Design the housing for the bearing on which a robot's upper body turns.

It stands on four threaded M3 posts, 6 mm thick, on a 54 mm circle. Their tops are the height datum. The ball bearing is 25 × 37 × 7 mm and its lower face belongs 2 mm above the datum. Its inner ring, 28.8 mm outside, turns with a 24.8 mm stem that passes down through the middle. A turning flange, 38 mm across, has its underside 9.5 mm above the datum.

The stem's position is set by a servo shaft, which may lie 0.3 mm off the posts' centre in any direction. The housing must not pull that shaft sideways.

The upper body weighs 1 kg. A blow of 50 N may strike it 50 mm above the bearing. We build five robots a year.

The bearing needs a round, stiff seat, which bent sheet can't give, so I mill it from 6061-T6. Seat, lip and holes are all cut from above in one set-up, and so stay true to each other.

The floor is a 47 mm square, 2 mm thick, with an ear over each post. On it stands a ring 43 mm across with a 3 mm wall. Its bore is 36.98 mm, a press fit for the outer ring. The floor's 34 mm hole leaves a 1.5 mm lip under that ring and clears the turning parts. The top ends at 9 mm, 0.5 mm below the flange.

The screw holes are 3.8 mm for M3, so the seat can shift 0.4 mm. It finds the shaft first and is tightened afterwards.

At the posts' tops the blow has a lever of about 56 mm. That makes 2.8 N m, or 2.8 / 0.054 = 52 N on opposite posts.

CAD program (FreeCAD, mm):

```python
"""Waist seat."""

import math
import FreeCAD as App
import Part
from FreeCAD import Vector

LEAD_IN = 0.3
POST_CIRCLE = 54
WAIST_W = 7
WAIST_SEAT = 36.98  # bored, N7
SEAT_HOLE = 3.8  # the seat finds the servo shaft's axis before it is screwed down
SEAT_FLOOR = 2
SEAT_D = 43
SEAT_LIP = 34
SEAT_EAR = 4.5


def sin(degrees):
    return math.sin(math.radians(degrees))


def cos(degrees):
    return math.cos(math.radians(degrees))


def ring(d, count=4, turn=0, centre=(0, 0)):
    return [(centre[0] + d / 2 * cos(turn + 360 * k / count), centre[1] + d / 2 * sin(turn + 360 * k / count)) for k in range(count)]


SEAT_HOLES = ring(POST_CIRCLE, turn=45)
SEAT_SIDE = POST_CIRCLE * cos(45) + 2 * SEAT_EAR
top = SEAT_FLOOR + WAIST_W

seat = Part.makeBox(SEAT_SIDE, SEAT_SIDE, SEAT_FLOOR, Vector(-SEAT_SIDE / 2, -SEAT_SIDE / 2, 0))
corners = [e for e in seat.Edges if e.BoundBox.ZLength > SEAT_FLOOR / 2]
seat = seat.makeFillet(SEAT_EAR, corners)
seat = seat.fuse(Part.makeCylinder(SEAT_D / 2, top)).removeSplitter()

# seat and lip
seat = seat.cut(Part.makeCylinder(WAIST_SEAT / 2, WAIST_W, Vector(0, 0, SEAT_FLOOR)))
seat = seat.cut(Part.makeCone(WAIST_SEAT / 2, WAIST_SEAT / 2 + LEAD_IN, LEAD_IN, Vector(0, 0, top - LEAD_IN)))
seat = seat.cut(Part.makeCylinder(SEAT_LIP / 2, top + 1, Vector(0, 0, -1)))

for x, y in SEAT_HOLES:
    seat = seat.cut(Part.makeCylinder(SEAT_HOLE / 2, top + 1, Vector(x, y, -1)))

result = seat
Part.show(result)
```
